- Hangs a suction gripper under a robot's tool face and leads its air and wiring out sideways.
- Datum: the tool face, z = 0, looking down.
- Above: ISO 9409-1-80-6-M8, with six M8 threads on an 80 mm circle, a 50 mm recess 6 mm deep, and an 8 mm pin standing out 8 mm at 90°.
- Below: a gripper plate 6.35 mm thick, with four M6 x 16 screws from underneath, on a 40 mm circle at 45°. It may lie up to 70 mm below the face.
- An 8 mm air tube, which bends to a 24 mm radius, and leads of 3.5 and 2.5 mm come down the axis. The tube leaves toward -x, the leads toward +x.
- Carries 26 kg; tilt up to 204 N m.
- 300 a year.

A tube with one wide end meets both faces, and it can be turned from a single bar of 6061-T6. The bar is drilled through at 22 mm, which passes the air tube and both leads.

The top flange is 100 mm across and 10 mm thick, with clearance holes for the M8 screws. A spigot 4 mm long centres it in the recess without reaching the bottom, and an 8.03 mm hole fits over the pin.

The spool reaches 56 mm below the tool face. That leaves 46 mm between flange and gripper plate for the tube to curve away. Two 18 mm windows at mid-height, on opposite sides, let out tube and leads.

The windows make the weakest section. With a 56 mm body, 204 N m give about 24 MPa there, so a slimmer body would do, but it must also hold the four M6 threads on their 40 mm circle. These are 14 mm deep.

The model, in FreeCAD:

```python
"""Gripper spool."""

import math
import FreeCAD as App
import Part
from FreeCAD import Vector

SCREW = {3: (3.4, 0.5), 4: (4.5, 0.7), 5: (5.5, 0.8), 6: (6.6, 1), 8: (9, 1.25), 10: (11, 1.5), 12: (13.5, 1.75), 16: (17.5, 2)}  # clearance hole, pitch
PILOT_PLAY = 0.1
TOOL_D = 100
TOOL_PCD = 80
TOOL_RECESS = 50
TOOL_PIN = 8
SPOOL_H, SPOOL_D, SPOOL_BORE, SPOOL_FLANGE, SPOOL_PCD, SPOOL_WINDOW = 56, 56, 22, 10, 40, 18
UP, DOWN = Vector(0, 0, 1), Vector(0, 0, -1)


def polar(radius, angle, z=0):
    return Vector(radius * math.cos(math.radians(angle)), radius * math.sin(math.radians(angle)), z)


def bevelled(points):
    """The corners of an outline of (radius, z) and (radius, z, chamfer)."""
    out = []
    for k, p in enumerate(points):
        here = Vector(p[0], 0, p[1])
        if len(p) == 2:
            out.append(here)
            continue
        for q in (points[k - 1], points[(k + 1) % len(points)]):
            way = Vector(q[0], 0, q[1]) - here
            way.normalize()
            out.append(here + way * p[2])
    return out


def half_section(points):
    """A turned piece's half section, from (radius, z) and (radius, z, chamfer)."""
    corners = bevelled(points)
    return Part.Face(Part.makePolygon(corners + [corners[0]]))


def holes(d, depth, spots, way=DOWN):
    """Holes that go in from each spot, along way."""
    return [Part.makeCylinder(d / 2, depth, spot, way) for spot in spots]


def pilot_depth(m, depth):
    return depth + 3 * SCREW[m][1]


def blind_threads(m, depth, spots, way=DOWN):
    return holes(m - SCREW[m][1], pilot_depth(m, depth), spots, way) + holes(m, depth, spots, way)


def circle_spots(pcd, count, z, start=0):
    return [polar(pcd / 2, start + k * 360 / count, z) for k in range(count)]


SPOOL_SECTION = [(SPOOL_BORE / 2, 4, 0.5), ((TOOL_RECESS - PILOT_PLAY) / 2, 4, 0.5), ((TOOL_RECESS - PILOT_PLAY) / 2, 0), (TOOL_D / 2, 0, 0.5), (TOOL_D / 2, -SPOOL_FLANGE, 1),
                 (SPOOL_D / 2, -SPOOL_FLANGE, 2), (SPOOL_D / 2, -SPOOL_H, 0.5), (SPOOL_BORE / 2, -SPOOL_H, 0.5)]

spool = half_section(SPOOL_SECTION).revolve(Vector(0, 0, 0), UP, 360)

cuts = holes(SCREW[8][0], SPOOL_FLANGE, circle_spots(TOOL_PCD, 6, 0))
cuts += holes(TOOL_PIN + 0.03, SPOOL_FLANGE, circle_spots(TOOL_PCD, 1, 0, 90))
for cutter in cuts:
    spool = spool.cut(cutter)

for cutter in blind_threads(6, 14, circle_spots(SPOOL_PCD, 4, -SPOOL_H, 45), UP):
    spool = spool.cut(cutter)

# for the two leads and the air tube
ports = Part.makeCylinder(SPOOL_WINDOW / 2, SPOOL_D + 2, Vector(-SPOOL_D / 2 - 1, 0, -SPOOL_H / 2), Vector(1, 0, 0))
spool = spool.cut(ports)

result = spool.removeSplitter()
Part.show(result)
```
